Each motor of a spraying drone stands on a small hollow housing that is open underneath. The opening must be closed against spray, yet the yard opens it whenever a motor is changed.

- Housing underside: 46 × 28 mm, corners rounded to 1.5 mm. Measured from its centre, M3 threads 6 mm deep lie at (−20, −10.8) and (20, 10.8).
- Two of the six housings carry a self-adhesive lamp below, 22 × 16 mm, centred, long side along the 46. Its two 1.2 mm leads come down at (3, 5).
- Water that gets in must run out, with or without a lamp.
- The same spare should fit any housing.
- No load beyond the lamp's 5 g and knocks in handling.
- 900 a year.

With almost no load, this is a flat lid. 1 mm 6061 sheet is stiff enough over 28 mm and leaves 5 mm of an M3 × 6 screw in the thread. The laser cuts outline and holes in one go, which suits 900 a year with no tool.

The outline matches the housing, 46 × 28 mm with 1.5 mm corners, so no edge stands out to catch. Two 3.4 mm holes at opposite corners take the screws; two are quick to undo.

A 5 mm hole at (3, 5) passes the lamp's leads and lies under the lamp, which covers it. The 3 mm drain therefore goes to (16, −1): the lamp ends at x = 11, so the drain stays open on every housing. Covers without a lamp keep the lead hole as a second drain, and one spare fits all six.

CAD program (OpenSCAD, mm):

```openscad
// Pod cover.

$fn = 96;

CLEAR_3 = 3.4;
POD_L = 46;
POD_W = 28;
POD_CORNER = 1.5;
POD_SCREWS = [[-20, -10.8], [20, 10.8]];
COVER_T = 1;
LAMP_WAY = [3, 5];
COVER_HOLES = [[CLEAR_3, POD_SCREWS], [5, [LAMP_WAY]], [3, [[16, -1]]]];  // screws, lamp leads and drain
eps = 0.01;

module drilled(holes, thickness) {
    difference() {
        children();
        for (hole = holes, place = hole[1])
            translate([place[0], place[1], -eps])
                cylinder(d = hole[0], h = thickness + 2 * eps);
    }
}

drilled(COVER_HOLES, COVER_T)
    linear_extrude(COVER_T)
        offset(r = POD_CORNER)
            square([POD_L - 2 * POD_CORNER, POD_W - 2 * POD_CORNER], center = true);
```
